- The last intermediate gear of a small servo. It takes the drive from one gear and passes it to the output wheel.
- It turns on a fixed, hardened 1.2 mm pin, greased, at about 280 rpm. Datum: the top of the gear below it on that pin, z = 0. A bush face limits it at z = 3.72.
- Driven by a pinion of 12 teeth, module 0.2, shift +0.3, on an axis 4.5 mm away, from z = -0.18 to 1.42; about 36 N at the teeth at stall.
- Drives a wheel of 37 teeth, module 0.25, shift -0.3, on an axis 6.125 mm away, from z = 1.52 to 3.52; 74 N.
- All teeth have a 20° pressure angle. Our hobs start at module 0.3.
- Yearly need: 50,000.

The two centre distances settle the teeth: 45 - 12 = 33 on the wheel and 49 - 37 = 12 on the pinion. Both are finer than our hobs cut, so wheel and pinion are metal injection moulded in one piece, with no joint to slip.

The pinion is the hard case. 74 N on a 2 mm face at module 0.25 bends its teeth to about 490 MPa, which calls for hardened 42CrMo4. A profile shift of +0.3 keeps its 12 teeth from being undercut, and 0.65 mm of steel remains between their roots and the bore.

The wheel's face is 1.3 mm, so it stays below the output wheel that overhangs it. The whole gear is 3.55 mm long and has 0.17 mm of end play. The bore is 1.23 mm, ±0.008, which leaves a running gap of 0.03 on the pin. Sintering and hardening don't hold such limits, so the bore is moulded undersize and reamed with carbide once the gear is hard.

The model, in CadQuery:

```python
"""Fourth gear."""

import math
import cadquery as cq

PIN_PLAY = 0.03
MESHES = [(0.15, 11, 26, 0.4), (0.15, 12, 48, 0.4), (0.15, 14, 46, 0.4), (0.2, 12, 33, 0.3), (0.25, 12, 37, 0.3)]
BACKLASH, TOPPING = 0.03, 0.15  # in each mesh; and how many modules the pinions' teeth are shortened for a broad tip
FIRST_PIN_D = 1
MAIN_PIN_D = 1.2
PIN_LEAD_IN = 0.1
GEAR_FACE = {1: 0.4, 2: 0.4, 3: 0.7, 4: 1.3}
GEAR_L = {1: 1.18, 2: 1.48, 3: 2.3, 4: 3.55}
GEAR_PIN = {1: FIRST_PIN_D, 2: MAIN_PIN_D, 3: FIRST_PIN_D, 4: MAIN_PIN_D}


def tip_d(module, teeth, shift, topping=0):
    return module * (teeth + 2 + 2 * shift - 2 * topping)


def pinion_of(mesh):
    module, teeth, _, shift = MESHES[mesh]
    return module, teeth, shift, TOPPING


def wheel_of(mesh):
    module, _, teeth, shift = MESHES[mesh]
    return module, teeth, -shift


def involute(module, teeth, shift, topping=0, angle=20):
    """The outline of a spur gear with one tooth on +x."""
    alpha = math.radians(angle)
    pitch_r, tip_r = module * teeth / 2, tip_d(module, teeth, shift, topping) / 2
    base_r, root_r = pitch_r * math.cos(alpha), pitch_r - (1.25 - shift) * module
    inv = lambda a: math.tan(a) - a
    thick = module * (math.pi / 2 + 2 * shift * math.tan(alpha)) - BACKLASH / 2
    half = lambda r: thick / 2 / pitch_r + inv(alpha) - inv(math.acos(min(1, base_r / r)))
    polar = lambda r, a: (r * math.cos(a), r * math.sin(a))
    foot_r, step = root_r + 0.25 * module, 2 * math.pi / teeth
    radii = [foot_r + (tip_r - foot_r) * k / 4 for k in range(5)]
    outline = cq.Workplane("XY").moveTo(*polar(foot_r, -half(foot_r)))
    for a in (k * step for k in range(teeth)):
        outline = (
            outline
            .spline([polar(r, a - half(r)) for r in radii[1:]], includeCurrent=True)
            .threePointArc(polar(tip_r, a), polar(tip_r, a + half(tip_r)))
            .spline([polar(r, a + half(r)) for r in reversed(radii[:-1])], includeCurrent=True)
            .threePointArc(polar(root_r, a + step / 2), polar(foot_r, a + step - half(foot_r)))
        )
    return outline.close()


gear = 4
bore_d = GEAR_PIN[gear] + PIN_PLAY

wheel = involute(*wheel_of(gear - 1)).extrude(GEAR_FACE[gear])
pinion = involute(*pinion_of(gear)).extrude(GEAR_L[gear])

result = (
    wheel.union(pinion)
    .faces("<Z")
    .workplane(origin=(0, 0, 0))
    .cskHole(bore_d, bore_d + 2 * PIN_LEAD_IN, 90)
)
```
